- Drives a sweeper's side brush from its gearmotor.
- Mating gear: steel, 64 teeth, module 1.5, 20° pressure angle, 10 mm face, at a centre distance of 63 mm.
- Motor shaft: 8 mm, with a flat that leaves 7.5 mm, along 22 mm from its end.
- Torque on the shaft 0.8 N m, at peak 1.9; about 370 rpm, with frequent starts.
- Room: 45 mm across and 29 mm along the shaft, in a greased case.
- It must come off the shaft again when a motor is changed.
- 4,000 a year.

Centre distance and module leave 2 × 63 / 1.5 − 64 = 20 teeth, 33 mm over the tips. The peak tooth force is 1.9 / 0.015 = 127 N. On a 10 mm face that is about 26 MPa at the root, so strength is no issue; wear from endless starts is. I therefore take C45, turn it from bar, hob the teeth and harden them by induction. The bore is reamed to 8 mm.

A hub 20 mm across continues beyond the teeth to a length of 22 mm, the same as the shaft's flat. Its wall is 6 mm, room enough for an M4 set screw that presses on the flat. The screw sits 16 mm from the toothed end, clear of the gear, and one key frees the pinion. A press fit would carry the torque too, but not come off easily. The teeth are cut 0.1 mm thin to keep the mesh free, and the part is blackened because it lives in grease.

CAD program (CadQuery, mm):

```python
"""Brush pinion."""

import math
import cadquery as cq


def sin(degrees):
    return math.sin(math.radians(degrees))


def cos(degrees):
    return math.cos(math.radians(degrees))


MODULE = 1.5
PINION_TEETH = 20
FACE = 10


def gear_outline(module, teeth, backlash):
    """Involute teeth of 20 degrees, the first on +x."""
    pitch = module * teeth / 2
    base, tip, root = pitch * cos(20), pitch + module, pitch - 1.25 * module
    involute = lambda r: math.degrees(math.tan(a := math.acos(min(base / r, 1))) - a)
    half = lambda r: math.degrees((math.pi * module / 2 - backlash) / (2 * pitch)) + involute(pitch) - involute(r)
    at = lambda r, a: (r * cos(a), r * sin(a))
    radii = [root + (tip - root) * k / 5 for k in range(6)]
    wire = cq.Workplane("XY").moveTo(*at(root, -half(root)))
    for mid in (360 * k / teeth for k in range(teeth)):
        wire = (
            wire.spline([at(r, mid - half(r)) for r in radii[1:]], includeCurrent=True)
            .threePointArc(at(tip, mid), at(tip, mid + half(tip)))
            .spline([at(r, mid + half(r)) for r in reversed(radii[:-1])], includeCurrent=True)
            .threePointArc(at(root, mid + 180 / teeth), at(root, mid + 360 / teeth - half(root)))
        )
    return wire.close()


PINION_SET_Z = 16

pinion = (
    gear_outline(MODULE, PINION_TEETH, 0.1)
    .extrude(FACE)
    # hub
    .faces(">Z")
    .workplane(origin=(0, 0, 0))
    .circle(10)
    .extrude(22 - FACE)
    .faces(">Z")
    .edges()
    .chamfer(0.5)
    # bore, chamfered at both ends
    .faces(">Z")
    .workplane(origin=(0, 0, 0))
    .hole(8)
    .edges(cq.selectors.RadiusNthSelector(0))
    .chamfer(0.3)
)

# set screw hole, through one side of the hub
pinion = pinion.cut(cq.Workplane("YZ", origin=(0, 0, PINION_SET_Z)).circle(4 / 2).extrude(12))

result = pinion
```
